We need the body that ties twenty silk rovings into one open lattice core and keeps the upper ones apart from the lower. The core is crushed once, dry, at room temperature. We make 50 a year.

Datum: middle of the plan, on the lower platen.
- Peaks at 0 and ±28.3 mm in x and y; feet at ±14.1 and ±42.4 mm. Upper platen at z = 14 mm. Platens are 100 mm square, and the feet slide up to 5 mm.
- Rovings run along both diagonals, in bands 20 mm apart, one above and one below your part. Between nodes each is 5.2 mm wide and 0.4 mm thick. At nodes they spread to 6 mm and cross, taking 0.9 mm on each face of a peak and 0.6 mm on each face of a foot.

Each peak takes 522 N. Expect 2 to 4% stretch at the bends, depending on friction. Walls under 1.2 mm don't fill reliably.

Stretch and bond to the silk settle the material: a liquid laminating epoxy that stretches at least 5%. It is laid between the wet rovings in a two-part mould and cures with them, so there is no glue line.

The body is a zigzag sheet 1.2 mm thick through struts and nodes. That is the least that fills, and it adds the least weight between the rovings. The tips of the outer feet are thinner and may not fill completely.

Struts slope at 45 degrees, so with the feet held each takes 522 / (4 x sin 45°) = 185 N. This slope leaves flats at least 6.5 mm long at every peak and inner foot, enough for a 6 mm roving to cross. At 40 degrees they would be too short.

Bends have a 2 mm radius on both faces, so the rovings aren't kinked. Corners between struts are filled with a 1.2 mm radius. The outer feet end on an 87 mm square, which leaves 6.5 mm of platen on each side for sliding. The corner feet widen to 6 mm and close in a round nose.

The model, in build123d:

```python
"""Lattice. The cured resin that joins all the rovings: the core of every strut and node."""

import functools
import math
from build123d import *

CELLS = 3  # pyramids in a row
SPAN = 20  # from a peak to a foot, along a band
PITCH = SPAN * math.sqrt(2)  # from peak to peak, along a row
SIZE = 87  # the outer feet end just past their middles
HEIGHT = 14
STRUT_WIDTH = 5.2
STRUT_THICKNESS = 2
STRUT_ANGLE = 45
BEND_RADIUS = 3
EDGE_RADIUS = 0.7
FLUTES = 3
FLUTE_PITCH = 1.2
FLUTE_RADIUS = 1.2
FLUTE_DEPTH = 0.1
FLUTE_LENGTH = 12
FLUTE_LEVEL = 7.4  # height of their middles
PEAK_FLAT = 8.5  # between the lines of two opposite struts
PEAK_THICKNESS = 3
FOOT_THICKNESS = 2.4  # the soles are flat
NODE_BLEND = 1.2  # between neighbouring struts
CAP_PROUD = 0.25  # a peak's cap stands off its struts by this much
CAP_DEPTH = 2  # and ends this far below the top
CAP_RUNOUT = 0.7
CAP_RADIUS = 1
LEDGE_WIDTH = 0.5
LEDGE_HEIGHT = 1.2
PAD_WIDTH = 6.4  # at the shoulders, before they are rounded
PAD_LENGTH = 6  # back from the corner of the square
PAD_FLARE_RADIUS = 6
SHOULDER_RADIUS = 2.5
NOSE_RADIUS = 1.6
TOE_LENGTH = 3  # the top curves down over this length
TOE_THICKNESS = 1.4  # at the corner of the square
TOE_RADIUS = 5
CORE = 1.2  # the resin between the lower and upper rovings: one even wall through the middle of struts and nodes
CORE_RADIUS = 2
SPREAD = 6  # a roving's width in a node
UNDER, OVER = -1, 1
WINDOW = SPAN - STRUT_WIDTH
SLOPE = math.tan(math.radians(STRUT_ANGLE))
SINE = math.sin(math.radians(STRUT_ANGLE))
CROTCH = HEIGHT - PEAK_THICKNESS
PEAK_MIDDLE = HEIGHT - PEAK_THICKNESS / 2
FOOT_MIDDLE = FOOT_THICKNESS / 2
EDGE = CELLS * PITCH / 2  # from the middle to the outer rows of feet
CORNER_PEAK = (CELLS - 1) * SPAN  # from the middle to a corner peak
CORNER = SIZE / math.sqrt(2) - CORNER_PEAK  # from that peak to the corner of the square


def on_strut(z, proud=0):
    """The point at height z on a line that lies `proud` above a strut's upper face."""
    return (PEAK_FLAT / 2 + (HEIGHT - z) / SLOPE + proud / SINE, z)


def rounded_line(points, radius):
    """A line through the points, with its corners rounded."""
    with BuildLine() as line:
        FilletPolyline(*points, radius=radius)
    return line.line


def strut_profile(corner):
    """A strut from the side, from the middle of its peak to the middle of its foot, or to the end of a corner foot."""
    cap_end = HEIGHT - CAP_DEPTH
    cap = [(0, HEIGHT), on_strut(HEIGHT, CAP_PROUD), on_strut(cap_end, CAP_PROUD), on_strut(cap_end - CAP_RUNOUT)]
    foot = [(CORNER - TOE_LENGTH, FOOT_THICKNESS), (CORNER, TOE_THICKNESS)] if corner else [(SPAN, FOOT_THICKNESS)]
    radii = [BEND_RADIUS, CAP_RADIUS, CAP_RADIUS, BEND_RADIUS] + ([TOE_RADIUS] if corner else [])
    end = (foot[-1][0], 0)
    upper = rounded_line([*cap, on_strut(FOOT_THICKNESS), *foot], radii)
    lower = rounded_line([(0, CROTCH), on_strut(CROTCH, -STRUT_THICKNESS), on_strut(0, -STRUT_THICKNESS), end], BEND_RADIUS)
    with BuildSketch(Plane.XZ) as profile:
        with BuildLine():
            add([upper, lower])
            Line((0, HEIGHT), (0, CROTCH))
            Line(foot[-1], end)
        make_face()
    return profile.sketch


def strut_field():
    """The share of the plan that belongs to one strut: a square with a peak and a foot at opposite corners."""
    with BuildSketch() as field:
        with Locations((SPAN / 2, 0)):
            Rectangle(PITCH / 2, PITCH / 2, rotation=45)
    return field.sketch


def corner_pad():
    """The lower half of a corner strut from above, with its pad."""
    flank = [(SPAN / 2, STRUT_WIDTH / 2), (CORNER - PAD_LENGTH, STRUT_WIDTH / 2), (CORNER - PAD_WIDTH / 2, PAD_WIDTH / 2)]
    points = [*flank, (CORNER, 0), *((x, -y) for x, y in reversed(flank))]
    outline = rounded_line(points, [PAD_FLARE_RADIUS, SHOULDER_RADIUS, NOSE_RADIUS, SHOULDER_RADIUS, PAD_FLARE_RADIUS])
    with BuildSketch() as pad:
        with BuildLine():
            add(outline)
            Line(points[0], points[-1])
        make_face()
    return pad.sketch


def strut_plan(corner):
    """A strut from above: its field, less the windows on both sides."""
    field, pad = strut_field(), corner_pad()
    with BuildSketch() as plan:
        add(field)
        with Locations((SPAN / 2, SPAN / 2), (SPAN / 2, -SPAN / 2)):
            RectangleRounded(WINDOW, WINDOW, NODE_BLEND, mode=Mode.SUBTRACT)
        if corner:
            Rectangle(SPAN, SPAN, mode=Mode.INTERSECT)
            add(pad)
    return plan.sketch


def flute():
    """The room of one flute: a rod along X with round ends."""
    with BuildPart() as rod:
        with BuildSketch():
            SlotOverall(FLUTE_LENGTH, 2 * FLUTE_RADIUS)
            split(bisect_by=Plane.XZ)
        revolve(axis=Axis.X)
    return rod.part


def is_mitre(face):
    """True for the upright faces in which a strut meets its neighbours."""
    middle = face.center()
    return math.isclose(abs(middle.Y), min(middle.X, SPAN - middle.X), abs_tol=0.01)


@functools.cache
def strut(corner):
    """One strut along +X, with a quarter of its peak, and a quarter of its foot or a whole corner foot."""
    profile, plan, rod = strut_profile(corner), strut_plan(corner), flute()
    with BuildPart() as part:
        extrude(profile, amount=SPAN / 2, both=True)
        extrude(plan, amount=HEIGHT, dir=(0, 0, 1), mode=Mode.INTERSECT)

        # Soft edges where the sides meet the top and the underside
        flats = part.faces().filter_by(lambda face: abs(face.normal_at().Z) > 0.1)
        sides = (part.faces() - flats).filter_by(is_mitre, reverse=True)
        fillet([edge for edge in sides.edges() if edge in flats.edges()], EDGE_RADIUS)

        # Flutes along the upper face
        x, z = on_strut(FLUTE_LEVEL)
        with Locations(Location((x, 0, z), (0, STRUT_ANGLE, 0)) * Pos(Z=FLUTE_RADIUS - FLUTE_DEPTH)):
            with GridLocations(0, FLUTE_PITCH, 1, FLUTES):
                add(rod, mode=Mode.SUBTRACT)
    return part.part


def pyramid(plain, outer):
    """Four struts along the diagonals; the outer one points toward +X +Y."""
    with BuildPart() as part:
        with PolarLocations(0, 3, start_angle=135, angular_range=270):
            add(plain)
        add(outer, rotation=(0, 0, 45))
    return part.part


def silk_room(face, peaks):
    """All that lies under or over the core, along a band on X that zigzags over so many peaks."""
    high, low, sunk = PEAK_MIDDLE + face * CORE / 2, FOOT_MIDDLE + face * CORE / 2, (STRUT_THICKNESS - face * CORE) / 2
    near, far = on_strut(high, -sunk)[0], on_strut(low, -sunk)[0]
    end, outside = peaks * SPAN + SPREAD, HEIGHT / 2 + face * HEIGHT
    wave = [(-far, low), (-near, high), (near, high), (far, low)]
    waves = [((2 * peak + 1 - peaks) * SPAN + x, z) for peak in range(peaks) for x, z in wave]
    zigzag = rounded_line([(-end, low), *waves, (end, low)], CORE_RADIUS)
    with BuildPart() as room:
        with BuildSketch(Plane.XZ):
            with BuildLine():
                add(zigzag)
                Polyline((end, low), (end, outside), (-end, outside), (-end, low))
            make_face()
        extrude(amount=SPREAD / 2, both=True)
    return room.part


def strut_core(corner):
    """What the silk leaves of a strut."""
    whole, rooms = strut(corner=corner), [silk_room(face, 1) for face in (UNDER, OVER)]
    with BuildPart() as core:
        add(whole)
        add(rooms, mode=Mode.SUBTRACT)
    return core.part


plain = strut_core(corner=False)
corner = strut_core(corner=True)

inner, outer = pyramid(plain, plain), pyramid(plain, corner)
with BuildPart() as part:
    with Locations(Location(), *PolarLocations(PITCH, 4)):
        add(inner)
    with PolarLocations(CORNER_PEAK, 4, start_angle=45):
        add(outer, rotation=(0, 0, -45))

    # The edge feet run straight on from their middles, and end in a step
    ends = [face for axis in (Axis.X, Axis.Y) for face in part.faces().filter_by(axis)]
    extrude([face for face in ends if math.isclose(max(map(abs, face.center())), EDGE, abs_tol=0.01)], amount=SIZE / 2 - EDGE)
    with BuildSketch(Plane.XY.offset(LEDGE_HEIGHT)):
        with PolarLocations(SIZE / 2, 4):
            Rectangle(2 * LEDGE_WIDTH, (CELLS - 1) * PITCH)
    extrude(amount=HEIGHT, mode=Mode.SUBTRACT)

result = part.part
```
